Needed: the solid hinge-side edge of a cabinet's left door, 20 a year. Widths count from the hinge axis, heights from the door's middle.

- The finished door is 22 mm thick. Its inner face lies 0.5 mm in front of the axis when shut, and its edge is 3.5 mm from the axis.
- The door's core is 20.8 mm thick and 859 mm high. Its edge can be cut back and grooved to suit.
- Veneer 0.6 mm thick is pressed on both faces and should run over the joint with the core. Its own edge must be protected.
- Three pivot eyes sit on the axis, 418.75 and 125.75 mm below the middle and 167.25 mm above it. Each has a 4 mm screw shank, 22 mm long, that enters the door's edge at 45°, 3 mm from the inner corner.
- With the door fully open, the outer corner is pressed against a post with up to 1,250 N along its length.
- Other strips close the door's ends.

The eyes set the width. A 22 mm shank at 45° reaches 15.6 mm from the axis, or about 12 mm into the door. The lipping is 16 mm wide, so the shanks and their 2.8 mm pilots stay in solid wood and out of the plywood's edge.

It is rosewood, sawn and routed to one section 859 mm long. The outer 2 mm is a bead at the full 22 mm thickness. The rest is 20.8 mm thick, level with the core, so the veneer runs over the joint and butts against the bead. When the door reaches its stop, the bead takes the contact in solid wood. At 1,250 N over 859 mm that is about 1.5 N per millimetre.

A tongue 6 mm long and 6 mm thick lines the piece up with the core and adds glue area.

CAD program (CadQuery, mm):

```python
"""Left hinge lipping."""

import cadquery as cq

LEFT = -1
PILOT = 0.7  # of a wood screw's diameter
VENEER = 0.6
CASE_H = 905
TOP_T = 18
BOTTOM_T = 22
FRONT_Y = 50  # from the shut door's outer face to the back of the post
LIPPING = 6
POST_D = 27
CEILING = CASE_H - TOP_T
DOOR_T = 22
DOOR_STOP, DOOR_GAP = 5, 2
HINGE_LIPPING, BEAD = 16, 2  # the veneers cover all of it but the bead
TONGUE = 6  # length and thickness
AXIS_OUT = 3.5
PIVOT_Z = [34 + 293 * n for n in range(3)]
EYE_T = 2.5
EYE_GAP = 1
SHANK_D = 4
SHANK_L = 22
POST_Y = FRONT_Y - POST_D
AXIS_Y = (DOOR_T + POST_Y) / 2  # midway between the shut door and the post
CRANK = AXIS_Y - DOOR_T / 2  # from the axis to the middle of the door's edge
OPENING = CEILING - BOTTOM_T + 2 * DOOR_STOP
DOOR_Z = (CEILING + BOTTOM_T) / 2
DOOR_FROM = AXIS_OUT
CORE_H = OPENING - 2 * (DOOR_GAP + LIPPING)
CORE_FROM = DOOR_FROM + HINGE_LIPPING
CORE_T = DOOR_T - 2 * VENEER
DOOR_EYE_Z = [z + (EYE_T + EYE_GAP) / 2 for z in PIVOT_Z]
SHANK_PILOT = SHANK_L + 1.5


def door_pilots(hand):
    """For the pivot eyes, from the door's axis."""
    plane = cq.Plane(origin=(0, -hand * CRANK, 0), xDir=(0, 0, 1), normal=(1, hand, 0))
    return (
        cq.Workplane(plane)
        .pushPoints([(z - DOOR_Z, 0) for z in DOOR_EYE_Z])
        .circle(SHANK_D * PILOT / 2)
        .extrude(SHANK_PILOT)
    )


hand = LEFT

lipping = cq.Workplane("YZ", origin=(DOOR_FROM, 0, 0)).rect(DOOR_T, CORE_H).extrude(BEAD)
for to, t in ((CORE_FROM, CORE_T), (CORE_FROM + TONGUE, TONGUE)):
    lipping = lipping.union(
        cq.Workplane("YZ", origin=(DOOR_FROM, 0, 0)).rect(t, CORE_H).extrude(to - DOOR_FROM)
    )

result = lipping.cut(door_pilots(hand))
```
